Eight magnets need a steel body that carries them on a motor shaft and closes their magnetic circuit. All radii are from the shaft axis.

- Magnets: inner face at radius 16.3 mm, 38.5° wide, 25 mm long, evenly spaced, poles alternating. They are bonded on a 0.1 mm line and need locating sideways.
- Shaft seat: 10.97 mm across, 32 mm long, against a collar; the core is slid on and bonded.
- Key: 3 mm wide, top at radius 6.7 mm, under the middle of one magnet.
- 1 N m peak, 3,000 rpm, both directions.
- The finished rotor is balanced by adding putty, which must not stand out of the ends.
- Dry air, warm motor. 6,000 a year.

The section is the same along the whole 25 mm, and the flux in the core is nearly steady, so it needs no laminations. A single pressing of sintered steel gives ribs, holes and keyway without cutting; only the bore is reamed, for an even line of adhesive.

The rim has a radius of 16.2 mm, which leaves the 0.1 mm bond. Eight ribs, 1.7 mm wide and 1 mm high, stand in the 1.85 mm gaps between the magnets and space them.

The 11 mm bore slides over the seat with 0.03 mm of play. The 3.05 mm keyway reaches radius 7 mm, so the key bears on its sides and not its top.

Four 4.5 mm holes, 11.2 mm out, take the balancing putty inside the core. They lie under the middles of magnets, where the core carries least flux round its circumference. Chamfers of 0.5 mm lead the bore onto the shaft.

The model, in CadQuery:

```python
"""Rotor core. Back iron of copper steel (FC-0208), steam-treated to seal its pores; the holes take the balancing putty."""

import math
import cadquery as cq

LEAD_IN = 0.5
EDGE = 0.3
SHEET, SHEETS = 0.5, 50
STACK_L = SHEET * SHEETS
STATOR_ID = 40
POLES, AIR_GAP, BAND_T = 8, 0.5, 0.2
MAGNET_T = 3
MAGNET_GLUE = 0.1  # toughened acrylic, with glass beads that set the line
MAGNET_R = STATOR_ID / 2 - AIR_GAP - BAND_T
CORE_R = MAGNET_R - MAGNET_T - MAGNET_GLUE
CORE_BORE = 11
CORE_RIB_W, CORE_RIB_H, CORE_RIB_R = 1.7, 1, 0.2
CORE_HOLE_D, CORE_HOLE_R = 4.5, 11.2
KEYWAY_W, KEYWAY_TOP = 3.05, 7
FLAT_ANGLE = 225


def keyway():
    """Under the middle of a north pole."""
    return (
        cq.Workplane("XY")
        .box(KEYWAY_TOP, KEYWAY_W, STACK_L, centered=(False, True, False))
        .edges("|Z and >X")
        .fillet(EDGE)
        .rotate((0, 0, 0), (0, 0, 1), FLAT_ANGLE)
    )


def at_rib_root(edge):
    c = edge.Center()
    return abs(math.hypot(c.x, c.y) - CORE_R) < 0.01 and abs(c.y) > 1


def core_outline():
    """Ribs between the poles locate the magnets."""
    ribs = (
        cq.Workplane("XY")
        .polarArray(CORE_R, 180 / POLES, 360, POLES)
        .rect(2 * CORE_RIB_H, CORE_RIB_W)
        .extrude(STACK_L)
        .edges("|Z")
        .fillet(EDGE)
    )
    return (
        cq.Workplane("XY")
        .circle(CORE_R)
        .extrude(STACK_L)
        .union(ribs)
        .edges("|Z")
        .filter(at_rib_root)
        .fillet(CORE_RIB_R)
    )


core = (
    core_outline()
    .faces(">Z")
    .workplane(origin=(0, 0, 0))
    .hole(CORE_BORE)
    .edges("%CIRCLE")
    .filter(lambda e: abs(e.radius() - CORE_BORE / 2) < 0.01)
    .chamfer(LEAD_IN)
    .faces(">Z")
    .workplane(origin=(0, 0, 0))
    .polarArray(CORE_HOLE_R, 0, 360, POLES // 2)
    .hole(CORE_HOLE_D)
    .cut(keyway())
)

result = core
```
